An undriven track drum on a small robot turns with this axle, while a separate 16 mm shaft runs through its middle. Measured outward from the hull side's inner face, two ball bearings of 25 x 37 x 7 mm sit at 4 to 11 and 52 to 59 mm, and a 28 x 37 x 4 mm lip seal at 60 to 64 mm. The webs of the drum and of a wheel, 10 mm together, stack from 71 mm; both have 25 mm bores and four M5 holes on a 38 mm circle. The outer end must hold a 16 x 18 x 12 mm bush, of which 1 mm is a flange that stays outside, and a 1.2 mm O-ring for the shaft, and a gearbox's bearing reaches out to 0.5 mm at the inner end. In a fall 3.3 kN can land 31 mm beyond the outer bearing's middle. The axle gets wet, and 200 are needed a year.

Everything here is concentric, so I turn the axle from bar. The bore is 17 mm, which clears the shaft by 0.5 mm all round and leaves a 4 mm wall in the bearings. The fall bends it with 3,300 x 31 = 102 N m; over a section modulus of 1,206 mm³ that is 85 MPa. 7075 bears this easily and weighs a third of steel. Bare, it would corrode in the wet and the seal's lip would wear a groove in it, so the axle is hard-anodised, 0.05 mm thick. Its M5 holes are plugged meanwhile, and threadlocker on the screws keeps water from their bare threads. The model gives the finished sizes, coat included. Half of the coat grows outward, so the outside is turned 0.05 mm smaller in diameter and the end bored 0.05 mm larger. The bearings' seats and the lip's land are turned only 0.03 mm smaller and ground to size after coating, which takes out the coat's scatter; the land is then polished.

From the inner end at 1 mm the outside is 25 mm, with a circlip groove against the inner bearing. A step to 28 mm stops the outer bearing and gives the seal its land. A 48 mm flange, 5 mm thick, is tapped M5 for the drum, and a 20 mm long pilot centres both webs. The end is bored to 18 mm for the bush, 2 mm deeper than the bush reaches, and the O-ring lies in that room.

The model, in FreeCAD:

```python
"""Idler axle, drawn to its finished sizes, which include 0.05 of hard anodising."""

import math
import FreeCAD as App
import Part
from FreeCAD import Vector

CIRCLIP = {10: (9.6, 1, 13), 17: (16.2, 1, 21), 25: (23.9, 1.2, 28.6), 30: (28.6, 1.5, 33.6)}  # DIN 471: groove, thickness, outside
LEAD_IN = 0.4
PLAY = 0.04
AXLE_BEARING = (25, 37, 7)
AXLE_SEAL = (28, 37, 4)
SHAFT_BUSH = (16, 18, 12, 24)
SHAFT_GLAND = 2
INNER_BEARING_AT = 4
OUTER_BEARING_AT = 52
AXLE_FLANGE_AT = 66
WEB_AT = 71
AXLE_END = 91
AXLE_FLANGE = 48
AXLE_PCD = 38
AXLE_BORE = 17
GLAND_AT = AXLE_END + 1 - SHAFT_BUSH[2] - SHAFT_GLAND


def polar(r, degrees):
    return r * math.cos(math.radians(degrees)), r * math.sin(math.radians(degrees))


def circle_of(d, count):
    return [polar(d / 2, 360 * k / count) for k in range(count)]


def half_section(*corners):
    """Half the section of a turned piece, through corners (diameter, z) or (diameter, z, chamfer)."""
    corner_points = [Vector(c[0] / 2, 0, c[1]) for c in corners]
    points = []
    for k, corner in enumerate(corners):
        here = corner_points[k]
        if len(corner) > 2:
            back = (corner_points[k - 1] - here).normalize()
            on = (corner_points[(k + 1) % len(corners)] - here).normalize()
            points += [here + back * corner[2], here + on * corner[2]]
        else:
            points.append(here)
    return Part.Face(Part.makePolygon(points + [points[0]]))


def clip_groove(d, face, way):
    """The corners of a DIN 471 groove, in rising z, for a clip that bears at face and lies toward way."""
    groove, thick, _ = CIRCLIP[d]
    low, high = sorted((face, face + way * (thick + 0.1)))
    return (d, low), (groove, low), (groove, high), (d, high)


start = 1

d, land = AXLE_BEARING[0], AXLE_SEAL[0]
shoulder = OUTER_BEARING_AT + AXLE_BEARING[2]
section = half_section((AXLE_BORE, start), (d, start, LEAD_IN), *clip_groove(d, INNER_BEARING_AT, -1), (d, shoulder), (land, shoulder, LEAD_IN), (land, AXLE_FLANGE_AT),
                       (AXLE_FLANGE, AXLE_FLANGE_AT, LEAD_IN), (AXLE_FLANGE, WEB_AT, LEAD_IN), (d - PLAY, WEB_AT), (d - PLAY, AXLE_END, LEAD_IN),
                       (SHAFT_BUSH[1], AXLE_END, LEAD_IN), (SHAFT_BUSH[1], GLAND_AT), (AXLE_BORE, GLAND_AT))
axle = section.revolve(Vector(0, 0, 0), Vector(0, 0, 1), 360)
tapped = [Part.makeCylinder(5 / 2, WEB_AT - AXLE_FLANGE_AT, Vector(x, y, AXLE_FLANGE_AT)) for x, y in circle_of(AXLE_PCD, 4)]
axle = axle.cut(tapped)

result = axle
Part.show(result)
```
